Background: a display hand's thumb is a hollow, plated shell, open at a slanted end. The pad covers that end and forms the ball of the thumb.

Requirements, in mm from the point where the thumb's axis meets the slanted face:

- The face is an oval of about 22 × 18.9, which reaches 10.6 toward the nail and 11.4 away from it, and its normal stands 32° off the thumb's axis.
- The hollow is a round bore of 14.8 along the thumb's axis, so it shows as an oval of 17.4 × 14.8 and leans under the face.
- The pad should look like flesh pressed outward, with a sharp crease where it meets the thumb.
- It may be pressed with 15 N, in a shop window at up to 50 °C.
- Its finish matches the thumb's satin chrome.

Plated ABS matches the thumb. Solvent cement takes only on bare ABS, so the pad's underside and the thumb's face beneath it are masked from the plating; the step outside them stays plated. The pad is an oval of 21.2 × 18.4 mm, slightly inside the thumb's face, so the step between them draws the crease. Centred on the thumb's axis it would lie flush with the nail, so it is cemented as far from the nail as the plug's play allows, about 0.3 mm; that leaves a step of up to 0.25 mm there. A straight land of 0.6 mm at its edge keeps that line crisp. From there the dome rises another 2.6 mm.

The underside carries a plug 1.2 mm deep, 16.7 × 14.5 mm at its top. The bore leans by 32°, so a straight plug would run into its wall on one side. I taper the plug by the same 32°, measured across its width, and it drops in square to the face.

The inside is hollowed to leave 1.8 mm of skin at the crown, which limits sink marks there. Over the plug, though, a hollow that narrowed to 4.25 mm from the middle would leave about 3 mm of plastic, which would sink in a ring that shows under the chrome. So the hollow's upper corner lies 5.4 mm from the middle, measured across the width, and 0.5 mm above the underside; that leaves 2.4 mm at most. The piece parts at its underside and is gated at the edge.

The part in CadQuery (millimetres):

```python
"""Thumb pad. An oval dome on a plug, which closes the thumb's tip."""

import math
import cadquery as cq

SKIN = 1.8
HOLLOW_IN, HOLLOW_H = 1.85, 0.5  # the hollow's upper corner: in from the plug's edge, and above the underside; it keeps the plastic over the plug thin
CORE_DRAFT = 0.6
PLUG_H = 1.2
PLUG_PLAY = 0.1
THUMB_END_D = 18.5
PAD_TILT, PAD_L, PAD_W, PAD_LAND, PAD_RISE = 32, 21.2, 18.4, 0.6, 2.6  # tilt of the thumb's slanted end, and the domed pad on it


def tan(degrees):
    return math.tan(math.radians(degrees))


r = PAD_W / 2
plug = THUMB_END_D / 2 * (1 - tan(CORE_DRAFT)) - SKIN - PLUG_PLAY
top = PAD_LAND + PAD_RISE
ceiling = top - SKIN
dome_r = (r**2 + PAD_RISE**2) / (2 * PAD_RISE)
half = math.atan2(PAD_RISE, r)  # half the angle of the dome's arc, which is level at the top
dome_mid = (dome_r * math.sin(half), top - dome_r * (1 - math.cos(half)))

round_pad = (
    cq.Workplane("XZ")
    .moveTo(0, top)
    .threePointArc(dome_mid, (r, PAD_LAND))
    .lineTo(r, 0)
    .lineTo(plug, 0)
    .lineTo(plug - PLUG_H * tan(PAD_TILT), -PLUG_H)
    .lineTo(plug - SKIN, -PLUG_H)
    .lineTo(plug - HOLLOW_IN, HOLLOW_H)
    .lineTo(0, ceiling)
    .close()
    .revolve(360, (0, 0, 0), (0, 1, 0))
)
stretch = cq.Matrix([[PAD_L / PAD_W, 0, 0, 0], [0, 1, 0, 0], [0, 0, 1, 0]])

result = cq.Workplane(obj=round_pad.val().transformGeometry(stretch))
```
